Cover the robot's upper arm. Datum is the shoulder centre, z up along the arm, y to the rear.

Inside hangs a 65 mm motor housing under a round metal foot of 34 mm radius, z = −61 to −54. The foot has M3 threads in its rim at z = −57.5, at 30 and 150 degrees from +x toward the rear. Behind, a metal web 26 mm wide rises from the foot, out to y = 39. A cable enters the housing at the rear between z = −72 and −64.

Above, a shoulder barrel of 50 mm radius lies along y, and the arm swings about its axis, 5 degrees toward the body and 120 away from it. A neck of 39 mm radius runs from the barrel along x to the body. Below, an 84 mm round elbow cover turns about z; its top is at z = −120.8. A rear cable cover is hollowed to 43.3 mm radius round the arm.

Only knocks load it. 200 a year.

I make it a tube of 43 mm outside radius with a 2.5 mm wall, printed in PA12. The inner pads and the saddle-shaped top would need a complicated mould.

The tube ends at z = −120, 0.8 mm above the turning elbow cover. Its top is cut to a 51.5 mm radius about the barrel's axis, so at front and rear the gap stays 1.5 mm however far the arm swings. More than 25 mm toward the body the top is level at z = −45, which lets it pass 2 mm under the neck.

A level top leaves √(43² + 45²) − 50 = 12 mm between rim and barrel at the side, where the swinging arm can catch a fingertip. The side away from the body therefore rises to z = −28 and follows the same 51.5 mm cut, which keeps the gap at 1.5 mm and makes a left and a right tube, each the other's mirror image. The cut leaves the rim's outer edge as sharp as 33 degrees there, so it is sanded round.

Toward the body the neck forbids this, and the 12 mm remain. A crushing sign, ISO 7010 W024, is stuck on the tube below that rim, far enough to the front to be seen with the arm down.

The web's corners are √(13² + 39²) = 41.1 mm from the arm's axis, and the tube's inside is at 40.5. The rear therefore has a slot 30 mm wide, down to z = −74, which also lets the cable in.

Two pads reach in to the metal foot at 34 mm radius. Their M3 button screws sit in wells, so no head stands out. A shallow groove runs round the tube near its lower end.

The model, in FreeCAD, is the left arm's tube; with OUTWARD = -1 it is the right arm's:

```python
"""Arm sleeve."""

import math
import FreeCAD as App
import Part
from FreeCAD import Vector

SHOULDER_Z = 1290
WALL = 2.5
ORIGIN = Vector(0, 0, 0)
Y = Vector(0, 1, 0)
Z = Vector(0, 0, 1)


def polar(r, angle):
    return r * math.cos(math.radians(angle)), r * math.sin(math.radians(angle))


def half_section(points):
    """The face (r, z) of a round piece."""
    corners = [Vector(r, 0, z) for r, z in points]
    return Part.Face(Part.makePolygon(corners + corners[:1]))


def ring(bore, outside, z0, z1):
    """The half section of a ring."""
    a, b = bore / 2, outside / 2
    return half_section([(a, z0), (b, z0), (b, z1), (a, z1)])


def rod(d, start, way, length):
    return Part.makeCylinder(d / 2, length, start, way)


def slab(xs, ys, zs):
    return Part.makeBox(*(max(v) - min(v) for v in (xs, ys, zs)), Vector(min(xs), min(ys), min(zs)))


M3_CLEAR = 3.4
M3_BUTTON_D = 5.7


def screw_well(d, head, floor, way, grip, reach=200):
    """A screw's clearance hole through grip, and the well that its head sits in; the head looks along way."""
    return rod(d, floor - way * grip, way, grip).fuse(rod(head + 0.8, floor, way, reach))


SHOULDER_R = 50
HANGER_FOOT_Z = -61
HANGER_FOOT = 7
HANGER_R = 34
SLEEVE_R = 43
SLEEVE_TOP = -45  # toward the body
OUTER_TOP = -28  # away from it; the barrel's cut ends just below
OUTWARD = 1  # the left arm's tube, with +x away from the body; -1 makes the right arm's
SLEEVE_BOLTS = (30, 150)
ARM_SEAM_Z = 1169

bottom, z = ARM_SEAM_Z - SHOULDER_Z + 1, HANGER_FOOT_Z + HANGER_FOOT / 2

sleeve = half_section([(SLEEVE_R - WALL, bottom), (SLEEVE_R - 1, bottom), (SLEEVE_R, bottom + 1), (SLEEVE_R, OUTER_TOP), (SLEEVE_R - WALL, OUTER_TOP)]).revolve(ORIGIN, Z, 360)
sleeve = sleeve.cut(ring(2 * SLEEVE_R - 1.4, 2 * SLEEVE_R + 1, bottom + 14, bottom + 15.2).revolve(ORIGIN, Z, 360))  # the seam of its hem
sleeve = sleeve.multiFuse([slab((HANGER_R, SLEEVE_R - 1), (-5, 5), (z - 5, z + 4)).rotated(ORIGIN, Z, a) for a in SLEEVE_BOLTS])
sleeve = sleeve.cut(rod(2 * SHOULDER_R + 3, Vector(0, -60, 0), Y, 120))
sleeve = sleeve.cut(slab((-15, 15), (20, 60), (HANGER_FOOT_Z - 13, 0)))  # the rim's outer edge is then sanded round
sleeve = sleeve.cut(slab((-50 * OUTWARD, 0), (-50, 50), (SLEEVE_TOP, -20)))  # passes under the neck; the crushing sign goes below this rim
for a in SLEEVE_BOLTS:
    sleeve = sleeve.cut(screw_well(M3_CLEAR, M3_BUTTON_D, Vector(*polar(HANGER_R + 5, a), z), Vector(*polar(1, a), 0), 6))

result = sleeve.removeSplitter()
Part.show(result)
```
